Upper shell of a toy robot's left foot. It covers the ankle joint and shares its bearings with the sole below. Origin on the sole's underside: x outward, y rearward, z up.

- Sole: top face z 1.4, outline about 45 × 72 mm, centred at y −9. Two 2.3 × 8 screws from below at (x, y) −8, −19 and 5, 12.6, entering at z 6. Round each screw the sole has a socket for your boss, 4.65 mm across, from z 6 to 7.
- Ankle pins: 2 mm, 14 long, already fixed in the leg, along y, at (x, z) −14, 12 and 8.5, 12. The sole carries their lower halves on ribs at y ±4.1. Leg eyes fill y ±3.15 between them.
- The leg needs a passage at the top: x −10.9 to 4.5, y ±7.3.
- Roller pins at x −9.9, z 2.4 end at y −39 and 22; your wall keeps them in.

Expect 25 N sideways from a child's hand and 850 mm drops. Yearly need: 200,000.

The ankle pins are already fixed in the leg, so they can't be threaded through closed holes. I split their bearings at z 12. Ribs 1.5 mm thick inside the dome form the upper halves, with 2.15 mm bores, and screwing on the sole closes them.

The rest follows as an ABS moulding drawn straight up and down: a dome about 47 × 72 mm at its foot, with a wall of 1.5 mm there that thins to about 1.3 mm halfway up. A collar round the leg's passage hides the joint. Its top slopes 18° down toward the toy's middle, and it rises to about 34 mm.

Two bosses, 4.4 mm across with 1.8 mm pilots, end at z 6 to meet the sole's screws. One stands toward the toe and one toward the heel, so both ends are held down. The dome's lower wall blocks the outer ends of the roller pins. Two seam lines across the top are up to 0.45 mm deep.

CAD program (CadQuery, mm):

```python
"""Left foot."""

import math
import cadquery as cq

LIMB_WALL = 1.6
DRAFT = 0.6
SEAM_W, SEAM_DEPTH = 0.6, 0.45  # panel lines
PILOT = 1.8
BOSS = 4.4
PIN_BORE = 2.15
STRUT_HALF_D = 7
ANKLE_PIN_L = 14
FOOT_ROWS = [(-3, -9, 23.7, 36.3), (1.4, -9, 23.5, 36), (9, -9, 22.3, 34.2), (16.6, -8.5, 18.6, 28.9), (22.3, -7.5, 12.6, 19.9), (25.1, -6.6, 5.7, 9.2), (25.8, -6.4, 1.2, 2)]
SOLE_T, FOOT_SEAMS = 1.4, (-16.5, 17)
COLLAR_MID, COLLAR_TOP, COLLAR_SLOPE, COLLAR_BASE, COLLAR_RIM, COLLAR_OPENING = -2, 30.5, 18, (13.6, 13), (10, 10.6), (-11.1, 4.7)
ANKLE, LINK_FOOT, ANKLE_RIB_Y = (-14, 12), (8.5, 12), 3.3
FOOT_SCREWS, FOOT_JOINT_Z = [(-8, -19), (5, 12.6)], 6


def sin(degrees):
    return math.sin(math.radians(degrees))


def cos(degrees):
    return math.cos(math.radians(degrees))


def tan(degrees):
    return math.tan(math.radians(degrees))


def egg(rows, full, inset=0, sections=15):
    """A loft through rows (z, middle y, half x, half y); full: 2 is an ellipse, 3 nearly square."""
    t0, t1, most_u, most_v = rows[0][0], rows[-1][0], max(r[2] for r in rows), max(r[3] for r in rows)
    steps = [0]
    for a, b in zip(rows, rows[1:]):
        steps.append(steps[-1] + math.dist((a[0], *a[2:]), (b[0], *b[2:])))
    steps = [s / steps[-1] for s in steps]
    sizes = cq.Edge.makeSpline([cq.Vector(r[0], r[2], r[3]) for r in rows], parameters=steps)
    middles = cq.Edge.makeSpline([cq.Vector(r[0], 0, r[1]) for r in rows], parameters=steps)
    corner, wires = 2 ** (-1 / full), []
    ring = [(0, 1), (-corner, corner), (-1, 0), (-corner, -corner), (0, -1), (corner, -corner), (1, 0), (corner, corner)]
    for k in range(sections):
        t, half_u, half_v = sizes.positionAt(k / (sections - 1), mode="parameter").toTuple()
        v = middles.positionAt(k / (sections - 1), mode="parameter").z
        t += inset * (t0 + t1 - 2 * t) / (t1 - t0)
        points = [cq.Vector(a * half_u * (1 - inset / most_u), v + b * half_v * (1 - inset / most_v), t) for a, b in ring]
        edge = cq.Edge.makeSpline(points, periodic=True, parameters=list(range(9)))
        wires.append(cq.Wire.assembleEdges([edge]))
    return cq.Workplane(obj=cq.Solid.makeLoft(wires))


def foot_skin(inset=0):
    return egg(FOOT_ROWS, 2.25, inset, 10)


def pilot(at, mouth, floor, d=PILOT):
    """A cored hole for a tapping screw, with a lead-in; it has its size halfway along the thread."""
    r = d / 2 + 2.5 * tan(DRAFT)
    profile = [(0, mouth - 1), (r + 0.3, mouth - 1), (r + 0.3, mouth), (r, mouth + 0.3), (r - (floor - mouth) * tan(DRAFT), floor), (0, floor)]
    return cq.Workplane("XZ").polyline(profile).close().revolve(360, (0, 0), (0, 1)).translate((*at, 0))


def ankle_collar(inset=0):
    """A cone whose top slopes down toward the robot's middle."""
    sections = []
    for z, (w, l) in ((17, COLLAR_BASE), (COLLAR_TOP + 5, COLLAR_RIM)):
        w, l = w - inset, l - inset
        section = cq.Sketch().rect(2 * w, 2 * l).vertices().fillet(min(w, l) - 2)
        sections.append(section.moved(cq.Location(cq.Vector(COLLAR_MID, 0, z))))
    cone = cq.Workplane("XY").placeSketch(*sections).loft(ruled=True)
    slope = cq.Plane((COLLAR_MID, 0, COLLAR_TOP - inset * 1.1), (0, 1, 0), (-sin(COLLAR_SLOPE), 0, cos(COLLAR_SLOPE)))
    return cone.cut(cq.Workplane(slope).rect(100, 100).extrude(50))


def collar_opening():
    x0, x1 = COLLAR_OPENING
    return (
        cq.Workplane("XY", origin=((x0 + x1) / 2, 0, 23.5))
        .rect(x1 - x0, 2 * STRUT_HALF_D + 1)
        .extrude(45 - 23.5)
        .edges("|Z")
        .fillet(1.2)
    )


def foot_room(inset=LIMB_WALL):
    return foot_skin(inset).union(ankle_collar(inset))


def ankle_rib(x, y, start, end):
    """A bearing of an ankle pin, widening by the draft toward end."""
    spread = 2 * (end - start) * tan(DRAFT)
    return (
        cq.Workplane("XY", origin=(x, y, start))
        .rect(5.8, 1.5)
        .workplane(offset=end - start)
        .rect(5.8 + spread, 1.5 + spread)
        .loft(ruled=True)
    )


def screw_boss(at, start, end):
    """A round boss, widening by the draft toward end."""
    length = end - start
    return cq.Workplane(obj=cq.Solid.makeCone(BOSS / 2, BOSS / 2 + length * tan(DRAFT), length, cq.Vector(*at, start)))


def ankle_bores():
    return cq.Workplane("XZ").pushPoints([ANKLE, LINK_FOOT]).circle(PIN_BORE / 2).extrude(ANKLE_PIN_L / 2, both=True)


def make_left_foot():
    above_sole = cq.Workplane("XY", origin=(0, 0, SOLE_T)).rect(200, 200).extrude(100)
    foot = foot_skin().intersect(above_sole)

    seams = (
        cq.Workplane("XY", origin=(0, 0, 2.6))
        .pushPoints([(0, y) for y in FOOT_SEAMS])
        .rect(60, SEAM_W)
        .extrude(30 - 2.6)
        .cut(foot_skin(SEAM_DEPTH))
    )
    foot = foot.cut(seams).union(ankle_collar())

    room = foot_room()
    for x, z in (ANKLE, LINK_FOOT):
        for side in (1, -1):
            room = room.cut(ankle_rib(x, side * (ANKLE_RIB_Y + 0.8), z, 40))
    for at in FOOT_SCREWS:
        room = room.cut(screw_boss(at, FOOT_JOINT_Z, 40))
    foot = foot.cut(room)

    foot = foot.cut(collar_opening()).cut(ankle_bores())
    for at in FOOT_SCREWS:
        foot = foot.cut(pilot(at, FOOT_JOINT_Z, FOOT_JOINT_Z + 7.5))
    return foot


result = make_left_foot()
```
